A servo opens and shuts a drone's cargo door through a crank, and this part connects crank and door. With the door's hinge as origin and the door shut, the door's pin is at (−29, 7) mm and the servo's axis at (−40, 62) mm. The crank is 24 mm long and, when shut, must rest on a stop 3° past dead centre, pointing away from the door's pin, so that the load cannot turn it. Both joints are shoulder screws, 4 mm thick and 2.4 mm long under the head, on faces in one plane; the servo's centre screw ends 0.7 mm behind that plane. The leaf carries up to 37 N at its middle, 38 mm from the hinge. 120 are needed a year.

Dead centre fixes the length: 56.1 mm from servo axis to door pin plus the 24 mm crank makes 80.1 mm between holes. In that position the link lies right across the servo's axis. A flat, straight strip can do so, because the centre screw stays behind the joints' plane.

The load pulls. Its lever about the hinge is 27 mm, so the force is 37 × 38 / 27 = 52 N. Beside a 4.2 mm hole, a strip 8 mm wide and 2 mm thick keeps 7.6 mm², which gives about 7 MPa. The thickness follows from the screws: 2 mm under a 2.4 mm shoulder leaves 0.4 mm, so the link swings freely when they are tight.

It is laser cut from 5052 sheet with round ends, tumbled and anodised.

CAD program (build123d, mm):

```python
"""Door link, lying flat: the origin is the centre of one hole, and x runs to the other.

DOOR_AT (the door's hinge) and SERVO_AT are measured across from the drone's middle and up from the ground, LEVER_PIN (the door's pin) from the hinge.
"""

import math
from build123d import *

DOOR_AT = (76, 126)
SERVO_AT = (36, 188)
CRANK = 24
LEVER_PIN = (-29, 7)
LINK_T = 2
LINK_L = round(math.dist(SERVO_AT, (DOOR_AT[0] + LEVER_PIN[0], DOOR_AT[1] + LEVER_PIN[1])) + CRANK, 1)

with BuildPart() as link:
    with BuildSketch():
        with Locations((LINK_L / 2, 0)):
            SlotCenterToCenter(LINK_L, 8)
        with Locations((0, 0), (LINK_L, 0)):
            Circle(2.1, mode=Mode.SUBTRACT)
    extrude(amount=LINK_T)

result = link.part
```
